We need the uprights for the corners of a raft's frame, 20 a year. Heights count from the top of the deck.

Two 20 mm square lower rails meet each upright at right angles, from -20 to 0, their outer faces on the frame's outer edges. A 20 mm square end rail meets it from 230 to 250, a 20 mm square roof arch butts on it at the top, and two 20 mm square diagonals end on it. A flexible solar sheet lies over the top. Its underside follows a circle of 2070 mm radius, centred 1740 mm below the deck and 560 mm inboard of the upright's axis.

A leg wraps the outer corner below and brings in 35 N of propeller thrust, 161 mm under the rails' axis. The frame lives outdoors in fresh-water spray, and its mass counts.

The rails, arch and diagonals that meet this upright are 20 mm square, so 20 x 20 x 2 mm tube lets all faces lie flush, and the leg can sit flat across post and rails. I choose 6063-T6: it is light, stands fresh water and welds without brackets.

The thrust gives 35 x 0.161 = 5.6 N m. Even if the post took all of it, a section modulus of 787 mm³ keeps the stress at 7 MPa.

The post runs from the rails' underside to the roof, 272.7 mm along its axis. At 560 mm from the crown the circle slopes by 15.7 degrees, so the top is sawn to that angle and ends 0.1 mm under the sheet. A square top would dig a corner into it. The bottom is sawn square. Both ends stay open, so the post drains and needs no vent hole for welding. Two saw cuts make the whole part.

The part in CadQuery (millimetres):

```python
"""Corner post, drawn lying down: its top looks along +X and its inboard face along +Z. The origin is at mid-length, 116.4 above the top of the deck."""

import math
import cadquery as cq

FRAME_L, EAVE, ROOF_R = 1140, 250, 2070
TUBE, TUBE_WALL = 20, 2
POST_X = (FRAME_L - TUBE) / 2
ROOF_CENTRE = EAVE - math.sqrt(ROOF_R**2 - (FRAME_L / 2) ** 2)
POST_TOP = ROOF_CENTRE + math.sqrt(ROOF_R**2 - POST_X**2) - 0.1
POST_SLOPE = math.degrees(math.asin(POST_X / ROOF_R))


def square_tube(length, start=0, end=0):
    """Frame tube along X; its ends lean by start and end degrees toward +X as z rises."""
    lean = lambda angle: TUBE / 2 * math.tan(math.radians(angle))
    bore = cq.Workplane("XY").box(2 * length, TUBE - 2 * TUBE_WALL, TUBE - 2 * TUBE_WALL)
    return (
        cq.Workplane("XZ")
        .polyline([
            (-length / 2 - lean(start), -TUBE / 2),
            (length / 2 - lean(end), -TUBE / 2),
            (length / 2 + lean(end), TUBE / 2),
            (-length / 2 + lean(start), TUBE / 2),
        ])
        .close()
        .extrude(TUBE / 2, both=True)
        .cut(bore)
    )


result = square_tube(POST_TOP + TUBE, 0, POST_SLOPE)
```
